Wanted: the belt wheel on a camera cradle's tilt hub, 300 a year. Distances are outward from the bearing's outer face, in mm.

The 16.98 hub ends at 2.9. It has M3 threads on a 5.2 radius at 0°, 110° and 250°, and a 3 mm dowel at 180°. Seen from outside with the cradle level, 0° points to the camera's rear, on the right. The wheel must clamp the bearing's inner ring, 17 x 30 x 7. The bearing's fixed housing, 36 in diameter, ends at 2.8. The belt is HTD 3M, 9 wide, centred at 8.3; the motor has 16 teeth and 0.26 N m, and the cradle needs 0.29 N m, with at least 2.5 times that available. The belt's back may reach 26.5 from the axis.

A fixed buffer, 6 in diameter, stands 21.5 below the axis, from -2 to 2.5. Stops on the wheel must first meet it with the lens 45° up and 49° down, and be movable from outside by 15, 30 or 45° more. A 4 x 3 magnet faces outward, 19.5 below the axis when level.

The torque sets the smallest wheel and the room the largest: 2.5 × 0.29/0.26 × 16 asks for 45 teeth, while 54 would bring the belt's back to 26.6 mm. I take 52, which gives 0.85 N m and a back radius of 25.6 mm.

The blank is turned from 6061-T6, and the grooves are drilled and the tips milled afterwards. The rim is 10 mm wide for the 9 mm belt.

A 20.5 mm boss reaches in past the hub's end and presses on the inner ring. The hub ends 0.4 mm short of the wheel's face, so the screws clamp the ring and not the hub. The dowel takes the torque: 0.85/0.0052 = 163 N, or 23 MPa in shear.

The stops are screws put in from outside, in eight M3 holes on a 20 mm radius, four for each direction and 15° apart. The wheel's inner face clears the buffer by 0.8 mm and the housing by 0.5 mm, and the stop screws pass 0.5 mm outside the housing. The magnet has a 3 mm deep pocket.

The part in CadQuery (millimetres):

```python
"""Tilt pulley. z points outward, and the bearing's outer face is at z = 8.5. With the cradle level, y is up and x points to the camera's rear."""

import math
import cadquery as cq

TILT_STOPS = (-45, 49)
TILT_STOP_STEP = 15
TILT_STOP_PLACES = 4
SHEET = 1.5
M3 = 3
M3_CLEAR = 3.4
LEAD_IN = 0.4
PITCH = 3
BELT_LAND = 0.38
GROOVE_D, GROOVE_DEPTH, TIP_R = 1.9, 1.28, 0.3  # the round groove of ISO 13050 H3M
TILT_TEETH = 52
BEARING_W = 7
INNER_SHOULDER = 20.5
PIN_SLIDE = 3.03
STOP_PIN_R = 20
MAGNET_T = 3
MAGNET_SEAT = 4.1
TILT_MAGNET_R = 19.5
TILT_PULLEY_W = 11.8
TILT_PULLEY_T = 10
TILT_PULLEY_SCREW_R = 5.2
TILT_PULLEY_SCREWS = (0, 110, 250)
SPIGOT_SEAT = 17.02
BUFFER_R = 21.5
BUFFER_D = 6
BUFFER_LEAD = math.degrees(math.acos((STOP_PIN_R**2 + BUFFER_R**2 - ((M3 + BUFFER_D) / 2) ** 2) / (2 * STOP_PIN_R * BUFFER_R)))
SIDES = (-1, 1)


def polar(r, degrees):
    return r * math.cos(math.radians(degrees)), r * math.sin(math.radians(degrees))


def pitch_radius(teeth):
    return teeth * PITCH / (2 * math.pi)


TILT_MAGNET_AT = (0, -TILT_MAGNET_R)


def groove_centres(teeth):
    """How far from a wheel's axis the middles of its grooves and of its tip radii lie, and the angle between them."""
    tips = pitch_radius(teeth) - BELT_LAND
    groove, tip, apart = tips - GROOVE_DEPTH + GROOVE_D / 2, tips - TIP_R, GROOVE_D / 2 + TIP_R
    return groove, tip, math.degrees(math.acos((groove**2 + tip**2 - apart**2) / (2 * groove * tip)))


def grooves(teeth, height):
    """The tooth gaps of an HTD 3M wheel, with a tooth on +x."""
    groove, tip, angle = groove_centres(teeth)
    middle = cq.Vector(groove, 0)
    flanks = [middle + (cq.Vector(*polar(tip, s * angle)) - middle).normalized() * (GROOVE_D / 2) for s in SIDES]
    crests, beyond = ([polar(tip + TIP_R + out, s * angle) for s in SIDES] for out in (0, 1))
    gap = (
        cq.Workplane("XY")
        .moveTo(*crests[0])
        .radiusArc(flanks[0], -TIP_R)
        .threePointArc((groove - GROOVE_D / 2, 0), flanks[1])
        .radiusArc(crests[1], -TIP_R)
        .lineTo(*beyond[1])
        .lineTo(*beyond[0])
        .close()
        .extrude(height)
        .val()
    )
    return cq.Workplane("XY").polarArray(0, 180 / teeth, 360, teeth).eachpoint(lambda loc: gap.moved(loc), combine=False)


BEARING_END = SHEET + BEARING_W
DOWEL_AT = (-TILT_PULLEY_SCREW_R, 0)
STOP_HOLES = [polar(STOP_PIN_R, -90 - stop - s * (BUFFER_LEAD + k * TILT_STOP_STEP)) for k in range(TILT_STOP_PLACES) for s, stop in zip(SIDES, TILT_STOPS)]
PULLEY_SCREWS = [polar(TILT_PULLEY_SCREW_R, a) for a in TILT_PULLEY_SCREWS]


def tilt_pulley_blank(outside):
    """The toothless pulley, turned about z, with a lead-in chamfer in the mouth of its spigot seat."""
    face = TILT_PULLEY_W + TILT_PULLEY_T
    half = [
        (0, TILT_PULLEY_W),
        (SPIGOT_SEAT / 2, TILT_PULLEY_W),
        (SPIGOT_SEAT / 2, BEARING_END + LEAD_IN),
        (SPIGOT_SEAT / 2 + LEAD_IN, BEARING_END),
        (INNER_SHOULDER / 2, BEARING_END),
        (INNER_SHOULDER / 2, TILT_PULLEY_W),
        (outside / 2, TILT_PULLEY_W),
        (outside / 2, face),
        (0, face),
    ]
    return cq.Workplane("XZ").polyline(half).close().revolve(360, (0, 0, 0), (0, 1, 0))


face = TILT_PULLEY_W + TILT_PULLEY_T
pulley = (
    tilt_pulley_blank(2 * (pitch_radius(TILT_TEETH) - BELT_LAND))
    .cut(grooves(TILT_TEETH, face))
    .faces(">Z")
    .workplane(origin=(0, 0, face))
    .pushPoints(PULLEY_SCREWS)
    .hole(M3_CLEAR)
    .pushPoints([DOWEL_AT])
    .hole(PIN_SLIDE)
    .pushPoints(STOP_HOLES)
    .hole(M3)
    .pushPoints([TILT_MAGNET_AT])
    .hole(MAGNET_SEAT, MAGNET_T)
)

result = pulley
```
